This wall closes the rear of a box pedestal that carries a robot on a press. It fits between two steel side plates, 12 mm thick and 176 mm apart, and must not stand out past their rear edges. With x from the middle of the foot and z from its underside, those edges run from x = -186, z = 550 to a knee at x = -275, z = 120, rounded to 300 mm, then straight down to the foot plate's top at z = 15. At the neck the box is 550 mm deep, has an equal wall opposite, and takes up to 30 kN m, which pulls on this wall. Production is 120 a year.

S235 sheet, 6 mm thick, is laser-cut to a plain strip 176 mm wide and about 545 mm long, then rolled.

The side plates set its course: a single bend of 11.7 degrees. The outside follows their edges at a radius of 300, so the inside has 294. The thickness lies inward, so nothing stands out at the back.

With 6 mm walls front and rear, the neck has a section modulus of about 1.78e6 mm³. The worst moment then gives 30e6 / 1.78e6 = 17 MPa, a pull of about 18 kN in this wall, which is low for S235 and its welds.

The wall has no holes. Its ends are cut square to the sheet.

The part in build123d (millimetres):

```python
"""Pedestal back."""

from functools import cache
from build123d import *

def pair(half, middle=0):
    return middle - half, middle + half


BEAM = 200
FOOT_T = 15
SIDE_T = 12
SKIN_T = 6
PEDESTAL_H = 550
INSIDE = BEAM / 2 - SIDE_T
NECK, KNEE_Z, BACK_TOP = 275, 120, -186


def outline(points):
    """A sketch through corners (u, v) or (u, v, radius)."""
    with BuildSketch(mode=Mode.PRIVATE) as sketch:
        Polygon(*[p[:2] for p in points], align=None)
        for u, v, radius in (p for p in points if len(p) == 3):
            fillet(sketch.vertices().sort_by_distance((u, v, 0))[0], radius)
    return sketch.sketch


def folded(points, t):
    """The section of a bent sheet that lies to the left of a line. A corner's third number is its radius on that line; else the inside radius is t."""
    line = [Vector(p[:2]) for p in points]
    normals = [Vector(0, 0, 1).cross((b - a).normalized()) for a, b in zip(line, line[1:])]
    near, far = [], []
    for k, (point, before, after) in enumerate(zip(line, normals[:1] + normals, normals + normals[-1:])):
        other = point + (before + after) * (t / (1 + before.dot(after)))
        left = before.cross(after).Z > 0
        radius = points[k][2] if len(points[k]) == 3 else 2 * t if left else t
        bent = 0 < k < len(line) - 1
        near.append((point.X, point.Y, radius)[:2 + bent])
        far.append((other.X, other.Y, radius - t if left else radius + t)[:2 + bent])
    return near + far[::-1]


def prism(axis, span, section, mode=Mode.ADD):
    """Extrudes a sketch or an outline over a span of an axis; its coordinates are the other two, in the order x, y, z."""
    plane = {"x": Plane.YZ.offset(span[0]), "y": Plane.XZ.offset(-span[1]), "z": Plane.XY.offset(span[0])}[axis]
    extrude(plane * (outline(section) if isinstance(section, list) else section), span[1] - span[0], dir=plane.z_dir, mode=mode)


BACK_LINE = [(BACK_TOP, PEDESTAL_H), (-NECK, KNEE_Z, 300), (-NECK, FOOT_T)]


@cache
def make_pedestal_back():
    with BuildPart() as back:
        prism("y", pair(INSIDE), folded(BACK_LINE, SKIN_T))
    return back.part


result = make_pedestal_back()
```
